A rear axle rocks on a lengthwise pin under a chassis, and something has to stop it at 4° each way. That is this part: one on each side, 12 a year.

Measure from the pin's axis. The deck's underside is 280 mm above it. Two thick cross plates face each other 190 mm in front of and behind the wheel line; beside the stop they reach from the deck, to which they are already welded, down to 160 mm above the axis. The axle's top is flat and 90 mm above the axis when level. It consists of two upright 20 mm plates, 200 mm apart over their outer faces. Contact should come 330 mm out from the axis.

With the whole rear load on one wheel, the stop takes about 80 kN upward. Expect mud and stones.

At 4° the axle's top stands 90 / cos 4° + 330 × tan 4° = 113.3 mm above the pin at the contact point. The deck is at 280 mm, so the stop hangs down by 166.7 mm.

It is one 20 mm S355 plate, set across the gap between the cross plates. It is 380 mm long over its upper 120 mm, so that both ends can be welded to the cross plates and the top edge to the deck. Below them it tapers to 200 mm, the width of the axle, so both axle plates meet it.

Taken as a beam between the cross plates alone, it carries 40 kN × 100 mm = 4 kNm, or 43 MPa at full depth. Contact starts on the outer edge and will bed in.

A straight-sided profile without holes is cut directly from plate, then welded and painted. Square upper corners would foul the welds between deck and cross plates: on 8 mm fillets the stop would hang 8 mm low, and halt the axle at 2.6°. Each corner therefore loses 15 mm × 45°, and the top edge seats against the deck.

The model, in FreeCAD:

```python
"""Rock stop. y points up from the deck's underside, 280 above the pin's axis; x runs lengthwise from the wheel line, and z through the plate."""

import math
import FreeCAD as App
import Part
from FreeCAD import Vector

cos, tan = (lambda angle, f=f: f(math.radians(angle)) for f in (math.cos, math.tan))
RAIL_H = 300
LUG_T = 20
SLEEVE_L = 370
FLANGE_ROOM = 5
SLEEVE_GAP = SLEEVE_L + 2 * FLANGE_ROOM
RAIL_Z = 330
RAIL_TOP = RAIL_Z + RAIL_H / 2
REAR_TYRE_D = 400
ROCK, ROCK_STOP_X = 4, 330
AXLE_H = 180
AXLE_GAP = 160
AXLE_BULKHEAD_H = 120
SNIPE = 15  # clears the welds between deck and cross plates
ROCK_STOP_H = RAIL_TOP - REAR_TYRE_D / 2 - AXLE_H / 2 / cos(ROCK) - ROCK_STOP_X * tan(ROCK)

half = [(AXLE_GAP / 2 + LUG_T, -ROCK_STOP_H), (SLEEVE_GAP / 2, -AXLE_BULKHEAD_H), (SLEEVE_GAP / 2, -SNIPE), (SLEEVE_GAP / 2 - SNIPE, 0)]
points = [Vector(x, y, 0) for x, y in half + [(-x, y) for x, y in half[::-1]]]

result = Part.Face(Part.makePolygon(points + points[:1])).extrude(Vector(0, 0, LUG_T))
Part.show(result)
```
